- Job: one side of the square base frame under a printer's motion stage. It keeps two cross members apart and carries a side plate.
- Datum: the middle of the member's length, on its underside.
- Cross members: 40 mm high, inner faces at x = ±225 mm. At 20 mm height each presents a 5/16-18 screw that reaches 21 mm past its face.
- Side plate: lies on top at 40 mm height. It is held by three 5/16-18 carriage bolts standing head down in this member at x = -205, 0 and 205 mm. Heads are 18.3 mm across and 4.4 mm high; square necks are 8.23 mm at most.
- The bolts hang in the plate first and must slide in from the end. They must not turn under the nut.
- The printer's column needs a fixing along the member.
- Load: up to 170 N along the member from the belts.
- Indoors, up to 50 °C. Two a year.

Bolts that slide in from the end and can't turn call for a slot along the whole length, and so does the fixing to the column. Extruded 40 × 40 mm T-slot profile in 6063-T6 has one in every face, so only the ends need work.

The slot's mouth is 8.3 mm, which passes the 8.23 mm neck and stops it turning. Behind the lips there is 20 mm of width for the 18.3 mm head.

The bar is sawn, then milled square to 450 mm, because the end faces set the frame's squareness. The 6.6 mm core hole is already the tap drill for 5/16-18. I tap it 26 mm deep at both ends, 5 mm more than the screw reaches, with a small countersink as lead-in.

Strength decides nothing: 170 N on about 710 mm² is 0.24 N/mm².

The part in build123d (millimetres):

```python
"""Side member, along x. The origin is in the middle of the section, 20 above the brief's datum on the underside."""

import math
from functools import cache
from build123d import *

LEAD_IN = 0.4
UNC_5_16 = (7.94, 1.411)
FRAME = 530
PROFILE, PROFILE_R = 40, 2
SLOT_MOUTH, SLOT_LIP, LIP_R = 8.3, 4.3, 1  # takes a 5/16 bolt's square neck, 8.23 at most
SLOT_W, SLOT_SIDE, SLOT_DEEP, SLOT_R = 20, 3.8, 12.2, 0.5  # room behind the lips
CORE_D = 6.6  # tap drill of 5/16-18
VOID, VOID_AT, VOID_R = 6, 15, 1  # hollow in each corner
SIDE_L = FRAME - 2 * PROFILE
CORE_TAP_L = 26


def rounded(corners):
    """An outline through corners (x, y, radius)."""
    with BuildSketch() as outline:
        Polygon(*[corner[:2] for corner in corners], align=None)
        for radius in sorted({corner[2] for corner in corners} - {0}):
            spots = [corner[:2] for corner in corners if corner[2] == radius]
            fillet([v for v in outline.vertices() if any(math.dist(spot, (v.X, v.Y)) < 1e-4 for spot in spots)], radius)
    return outline.sketch


def profile_corners():
    half, mouth, room = PROFILE / 2, SLOT_MOUTH / 2, SLOT_W / 2
    lip, side, floor = half - SLOT_LIP, half - SLOT_LIP - SLOT_SIDE, half - SLOT_DEEP
    flank = [(mouth, half, LIP_R), *[(u, v, SLOT_R) for u, v in ((mouth, lip), (room, lip), (room, side), (room - side + floor, floor))]]
    face = [(half, half, PROFILE_R), *flank, *[(-u, v, r) for u, v, r in flank[::-1]]]
    return [(u * c - v * s, u * s + v * c, r) for c, s in ((1, 0), (0, 1), (-1, 0), (0, -1)) for u, v, r in face]


@cache
def profile_section():
    with BuildSketch() as section:
        add(rounded(profile_corners()))
        Circle(CORE_D / 2, mode=Mode.SUBTRACT)
        with GridLocations(2 * VOID_AT, 2 * VOID_AT, 2, 2):
            RectangleRounded(VOID, VOID, VOID_R, mode=Mode.SUBTRACT)
    return section.sketch


with BuildPart() as member:
    extrude(Plane.YZ * profile_section(), amount=SIDE_L / 2, both=True)
    with Locations(Plane.YZ.offset(SIDE_L / 2), Plane.ZY.offset(SIDE_L / 2)):
        CounterSinkHole(UNC_5_16[0] / 2, UNC_5_16[0] / 2 + LEAD_IN, CORE_TAP_L, counter_sink_angle=90)

result = member.part
```
